- Passes the reaction of a powered hip joint into its carriage. Datum: the hip axis; y backward, z up.
- Inboard: a torque sensor, 126 mm across, with a 50 mm centring spigot 4 mm high and eight M5 threads on a 57 mm radius, the first 18° below the y axis.
- Carriage: flat end face from y 107 to 123, with M8 threads at y 115, z -56, 36 and 56.
- Outboard: four M5 posts of the motor mount, at (-8, 37), (-8, -37), (60, -55) and (104, 7). The reducer's shaft passes through the middle.
- Motor and encoder leads cross at (80, 42).
- A cover is screwed on from above with M4 at y 66 and 90; its underside is at z 66.
- Peak torque 260 N m, either way.
- 60 a year, alike for left and right.

Everything lies in one plane, so this is a flat plate: 10 mm 6061, laser-cut, then finished on the mill where a fit counts. The 50 mm pilot is bored, because it centres the drive.

The outline is a disc as large as the sensor, drawn out backward to a straight heel on the carriage. Eight screws share the torque: 260 / (8 x 0.057) = 570 N each. At the carriage the outer M8 screws are 112 mm apart, so they see about 2.3 kN each, which their clamping carries by friction.

The thickness follows from the threads. The cover's M4 screws enter the top edge and keep 3 mm of metal on either side, and the posts' 8 mm M5 studs find thread over their whole length. A 26 mm hole lets the leads through with their small plugs. The holes in its face go right through and those in its edge lie at mid-thickness, so the plate turns over for the other leg.

The part in CadQuery (millimetres):

```python
"""Hip drive plate."""

import math
import cadquery as cq

CLEAR = {3: 3.4, 4: 4.5, 5: 5.5, 6: 6.6, 8: 9, 10: 11, 16: 17.5}  # ISO 273 clearance holes
DRIVE_T = 10
PILOT_D = 50
REDUCERS = {
    "Hip": dict(d=126, length=52, output_d=91, output_r=36, flange_r=57, screws=8, turn=-18, stop_r=39),
    "Knee": dict(d=112, length=43, output_d=76, output_r=28.5, flange_r=50, screws=6, turn=0, stop_r=43),
}  # flat strain wave units 40 and 32
MOTOR_POSTS = [(-8, 37), (-8, -37), (60, -55), (104, 7)]
HIP_WIRE_HOLE = (80, 42)
CARRIAGE_Y = (107, 123)
CARRIAGE_SCREW_Z = (-56, 36, 56)
HIP_TOP = 66
HIP_COVER_SCREWS = (66, 90)


def ring(r, count, start=0, centre=(0, 0)):
    turns = [math.radians(start + 360 * k / count) for k in range(count)]
    return [(centre[0] + r * math.cos(a), centre[1] + r * math.sin(a)) for a in turns]


def outline(workplane, chain):
    """Lines and arcs of a closed string led anticlockwise round circles."""
    runs = []
    for a, b in zip(chain, chain[1:] + chain[:1]):
        turn = math.atan2(b[1] - a[1], b[0] - a[0]) - math.acos((a[2] - b[2]) / math.dist(a[:2], b[:2]))
        runs.append([(y + r * math.cos(turn), z + r * math.sin(turn)) for y, z, r in (a, b)])
    wire = workplane.moveTo(*runs[0][0])
    for run, after in zip(runs, runs[1:] + runs[:1]):
        wire = wire.lineTo(*run[1]).tangentArcPoint(after[0], relative=False)
    return wire.close()


def flange_screws(joint, turn=0, between=False):
    """Those that join sensor and drive plate, or between them those that join reducer and sensor."""
    reducer = REDUCERS[joint]
    return ring(reducer["flange_r"], reducer["screws"], turn + between * 180 / reducer["screws"])


CARRIAGE_SCREWS = [(sum(CARRIAGE_Y) / 2, z) for z in CARRIAGE_SCREW_Z]
HIP_HEEL = [(CARRIAGE_Y[1] + 1, -72, 3), (CARRIAGE_Y[1] + 1, HIP_TOP - 3, 3)]

plate = (
    outline(
        cq.Workplane("YZ", origin=(DRIVE_T / 2, 0, 0)),
        [(0, 0, REDUCERS["Hip"]["d"] / 2), (60, -65, 10), *HIP_HEEL, (60, HIP_TOP - 10, 10)],
    )
    .extrude(-DRIVE_T)
    .pushPoints([(0, 0)])
    .hole(PILOT_D)
    .pushPoints(flange_screws("Hip", REDUCERS["Hip"]["turn"]))
    .hole(CLEAR[5])
    .pushPoints(CARRIAGE_SCREWS)
    .hole(CLEAR[8])
    .pushPoints(MOTOR_POSTS)
    .hole(5)
    .pushPoints([HIP_WIRE_HOLE])
    .hole(26)
)

cover_holes = (
    cq.Workplane("XY", origin=(0, 0, HIP_TOP))
    .pushPoints([(0, y) for y in HIP_COVER_SCREWS])
    .circle(4 / 2)
    .extrude(-11)
)

result = plate.cut(cover_holes)
```
